A housing closes the top of an underwater vehicle behind x = -108, where a front housing meets it. In mm: x aft, z up from the floor, y across.

- Above lies a deck sheet at z = 345, falling 7° aft of x = 108. Its M4 screws enter this housing at x = -100 and -10, y = ±24.5.
- Below is a skin, almost flat across, with its crown at z = 300 to x = -60, 298 at 60, 293 at 150, 285 at 212, 274 at 257. Its opening runs to x = 208 and y = ±56.
- Frames, 10 x 68 at their tops, reach the deck at x = ±60; below it each side spreads by 0.31 mm per mm.
- Socket nuts, 28 across, hang under the deck at x = 89 and 74 down the slope.
- Three M3 screws with nuts: 36 circle, centred 23 down the slope, one pointing aft.
- A 16 mm eye collar leaves astern at z = 311. It sits on a metal stay that ends at x = 225, 18 wide there and from z = 289 to 319.
- Foam inside is ±50 wide at z = 313, ±36 at 337.
- Flooded; 150 yearly.

The foam narrows upward, so the sides lean in with it, at the front from 85 mm half width at z = 270 to 39 mm at the deck. That lean also frees the piece from its mould. The foot is cut to the skin's shape, 0.3 mm clear, and covers the opening all round.

The roof is 2.5 mm of PC-ABS, painted; the sides thicken downward from 2.6 mm to about 3.4, and to 3.7 at the stern. The roof's edge is rounded 3 mm outside and 1.5 mm inside.

The roof follows both planes of the deck. Slots 10.6 mm wide let the frames through to carry the deck themselves. Their ends lean out with the frames, 0.5 mm clear a side: from 69 mm at the deck to 70.6 mm at the roof's underside, and on down through the inside rounding. Straight slots of 69.6 mm would bind, since at the roof's underside the frames are already 69.56 mm wide. 30 mm holes clear the socket nuts. At the four M4 screws, bosses 8.6 mm across hold threaded inserts in 5 mm holes, since bare plastic would wear. The three M3 screws pass 4 mm holes and clamp the roof with their nuts.

The eye's hole is 26 mm, right through the wall, to keep the tether's pull off the plastic. A hole of 19 mm would clear the collar by 1.5 mm all round, but beside it the stay's upper corners would stand only 0.02 mm from the wall, and a pull could press them on it. At 26 mm the hole clears the corners by about 1 mm. It lies across the mould's pull and takes a slide.

The part in CadQuery (millimetres):

```python
"""Rear top housing."""

import math
import cadquery as cq

SIDES = (-1, 1)  # port, starboard
WIDEST_Z, SHELL_WALL, SHELL_DRAFT, SEAM_GAP = 195, 2.5, 1.5, 0.3
BODY_ROWS = [(*row, WIDEST_Z) for row in (
    (-268, 90, 157, 273, 5, 3.5), (-259, 101, 149, 282, 5, 3.5), (-235, 116, 142, 290, 5.5, 3.5), (-200, 133, 136, 297, 5.5, 3.5), (-150, 143, 134, 300, 5.5, 3.5),
    (-60, 143, 134, 300, 6, 3.5), (60, 143, 134, 298, 6, 3.5), (150, 137, 136, 293, 5, 3.5), (212, 117, 143, 285, 4, 3.2), (257, 89, 152, 274, 3.2, 2.8),
    (284, 67, 161, 259, 2.7, 2.6), (301, 46, 169, 242, 2.4, 2.4), (312, 25, 178, 224, 2.3, 2.3))]
DECK_Z = 345
DECK_SEAM_X = -108
DECK_BEND_X = 108
DECK_SLOPE = 7
CROWN_BLEND = 3
TOP_FOOT_Z = 270
TOP_FOOT = (-274, 88, 256, 74)
TOP_CROWN = (-226, 40, 215, 35)
ROOF_BLEND = 1.5  # inside the top housing
HANDLE_SPAN = 120
DECK_SCREWS = [(x, side * 24.5) for x in (-100, -10) for side in SIDES]
DECK_SCREW = 4
PORT_X, BALL_RUN, TETHER_RUN = 89, 23, 74  # the last two are measured down the slope from the deck's bend
BALL_SCREW_R = 18
EYE_Z = 311
EYE_COLLAR = (16, 14)
EYE_PLAY = 5  # round the collar, so that the stay's upper corners are clear too
STAY_END_X = 225
FRAME_T = 10
FRAME_TOP, FRAME_LEAN, FRAME_PLAY = 34, 0.31, 0.5  # half width at the deck, its growth per mm below, and the slot's play at each end
SADDLE_X = HANDLE_SPAN / 2
BEAM_X = -HANDLE_SPAN / 2


def pear(front, front_r, rear, rear_r, less, z):
    """Two round ends on the x axis and their tangents, drawn in by less, at height z."""
    a, b = front + front_r, rear - rear_r
    lean = (front_r - rear_r) / (b - a)

    def flank(x, r, side):
        return x + (r - less) * lean, side * (r - less) * math.sqrt(1 - lean ** 2)

    return (
        cq.Workplane("XY", origin=(0, 0, z))
        .moveTo(*flank(a, front_r, 1))
        .threePointArc((front + less, 0), flank(a, front_r, -1))
        .lineTo(*flank(b, rear_r, -1))
        .threePointArc((rear - less, 0), flank(b, rear_r, 1))
        .close()
        .val()
    )


def polar(r, degrees):
    return r * math.cos(math.radians(degrees)), r * math.sin(math.radians(degrees))


def circle_of(r, count, start=0):
    return [polar(r, start + 360 * k / count) for k in range(count)]


def flank(row, draft, past):
    """The port half of the outline across x, from past the crown round to past the keel. With draft, crown, keel and ends all fall away outboard."""
    x, half, low, high, upper, lower, mid = row
    lean, fine = math.tan(math.radians(draft)), []
    sweep = lean * x / BODY_ROWS[-1][0]
    for k in range(401):
        turn, (rise, power) = k * math.pi / 400, (high - mid, upper) if k <= 200 else (low - mid, lower)
        out, up = (half + past) * round(math.sin(turn), 9) ** (2 / power) - past, abs(round(math.cos(turn), 9)) ** (2 / power)
        fine.append(cq.Vector(x - sweep * out, -out, mid + (rise - math.copysign(lean, rise) * out) * up))
    run = [0]
    for a, b in zip(fine, fine[1:]):
        run.append(run[-1] + (b - a).Length)
    points = [fine[0]]
    for k in range(1, 20):
        s = run[-1] * k / 20
        i = sum(r <= s for r in run) - 1
        points.append(fine[i] + (fine[i + 1] - fine[i]) * ((s - run[i]) / (run[i + 1] - run[i])))
    points.append(fine[-1])
    ways = [cq.Vector(way * sweep, way, -lean).normalized() * (run[-1] / 20) for way in SIDES]
    return cq.Edge.makeSpline(points, tangents=ways, parameters=list(range(21)), scale=False)


def even(rows):
    """Rows at even steps, on curves that pass through the given ones and never overshoot them."""
    steps = [math.hypot(b[0] - a[0], max(abs(v - u) for u, v in zip(a[1:4], b[1:4]))) for a, b in zip(rows, rows[1:])]
    rates = [[(v - u) / h for u, v in zip(a, b)] for a, b, h in zip(rows, rows[1:], steps)]
    slopes = [rates[0], *([2 * p * q / (p + q) if p * q > 0 else 0 for p, q in zip(a, b)] for a, b in zip(rates, rates[1:])), rates[-1]]
    out, count = [], min(max(round(sum(steps) / 15), 12), 40)
    for i in range(count):
        s, k = i * sum(steps) / (count - 1), 0
        while k < len(steps) - 1 and s > steps[k]:
            s, k = s - steps[k], k + 1
        t, h = s / steps[k], steps[k]
        out.append([(1 + 2 * t) * (1 - t) ** 2 * a + t * (1 - t) ** 2 * h * p + t * t * (3 - 2 * t) * b + t * t * (t - 1) * h * q for a, b, p, q in zip(rows[k], rows[k + 1], slopes[k], slopes[k + 1])])
    return out


def half_body(rows):
    """A smooth solid through the rows, to port of y = 0, drafted for a mould that opens across the vehicle."""
    flanks = [flank(row, SHELL_DRAFT, 2) for row in even(rows)]
    wires = [cq.Wire.assembleEdges([edge, cq.Edge.makeLine(edge.endPoint(), edge.startPoint())]) for edge in flanks]
    port_side = cq.Workplane("XY").box(800, 300, 500, centered=False).translate((-400, -300, 0))
    return cq.Workplane(obj=cq.Solid.makeLoft(wires)).intersect(port_side)


FALL = math.radians(DECK_SLOPE)
SLOPE = cq.Plane(origin=(DECK_BEND_X, 0, DECK_Z), xDir=(math.cos(FALL), 0, -math.sin(FALL)), normal=(math.sin(FALL), 0, math.cos(FALL)))
FLAT = cq.Plane(origin=(0, 0, DECK_Z))
BALL_SCREWS = [(DECK_BEND_X + (BALL_RUN + x) * math.cos(FALL), y) for x, y in circle_of(BALL_SCREW_R, 3, 0)]
DECK_SOCKETS = [(PORT_X, 0), (DECK_BEND_X + TETHER_RUN * math.cos(FALL), 0)]


def top_body(wall):
    sections = [pear(*plan, 1.2 * wall, z) for plan, z in ((TOP_FOOT, TOP_FOOT_Z - wall), (TOP_CROWN, DECK_Z))]
    body = cq.Workplane(obj=cq.Solid.makeLoft(sections, True))
    for plane in (FLAT, SLOPE):
        body = body.cut(cq.Workplane(plane).workplane(offset=-wall).box(800, 400, 60, centered=(True, True, False)))
    # the roof's rim, without the bend across it
    return (
        body.faces()
        .filter(lambda face: face.normalAt().z > 0.9)
        .edges("not |Y")
        .fillet(ROOF_BLEND if wall else CROWN_BLEND)
    )


def frame_slot(x):
    """Its ends lean out with the frame's sides, and run on down past the inside rounding."""
    (low, wide), (high, narrow) = ((z, FRAME_TOP + FRAME_PLAY + FRAME_LEAN * (DECK_Z - z)) for z in (DECK_Z - 5, DECK_Z + 3))
    return (
        cq.Workplane("YZ", origin=(x - FRAME_T / 2 - 0.3, 0, 0))
        .polyline([(-wide, low), (wide, low), (narrow, high), (-narrow, high)])
        .close()
        .extrude(FRAME_T + 0.6)
        .edges("not (|X or |Y)")
        .fillet(0.3)
    )


def deck_holes(points, d):
    """Upright cutters through the deck."""
    return cq.Workplane(FLAT).pushPoints(points).circle(d / 2).extrude(25, both=True)


# the room inside, with bosses for the deck's inserts left standing
boss_h = DECK_SCREW + 1.5
boss = cq.Solid.makeCone(DECK_SCREW + 0.3, DECK_SCREW + 0.5, boss_h)
room = top_body(SHELL_WALL)
for x, y in DECK_SCREWS:
    room = room.cut(cq.Workplane(obj=boss.translate(cq.Vector(x, y, DECK_Z - 1 - boss_h))))

housing = top_body(0).cut(room)

for x in (SADDLE_X, BEAM_X):
    housing = housing.cut(frame_slot(x))

for points, d in ((DECK_SCREWS, DECK_SCREW + 1), (BALL_SCREWS, 4), (DECK_SOCKETS, 30)):
    housing = housing.cut(deck_holes(points, d))

# the face at the seam has its draft
ahead = (
    cq.Workplane("XZ")
    .polyline([(DECK_SEAM_X + 0.2, 350), (DECK_SEAM_X + 1.7, 250), (-400, 250), (-400, 350)])
    .close()
    .extrude(150, both=True)
)
housing = housing.cut(ahead)

# starts ahead of the wall, which leans in over the stay
eye_passage = cq.Workplane("YZ", origin=(STAY_END_X - 5, 0, EYE_Z)).circle(EYE_COLLAR[0] / 2 + EYE_PLAY).extrude(70)
housing = housing.cut(eye_passage)

# what the top housing stands on, with its gap: the body, to port and to starboard
port = half_body(BODY_ROWS).translate((0, 0, SEAM_GAP))
result = housing.cut(port).cut(port.mirror("XZ"))
```
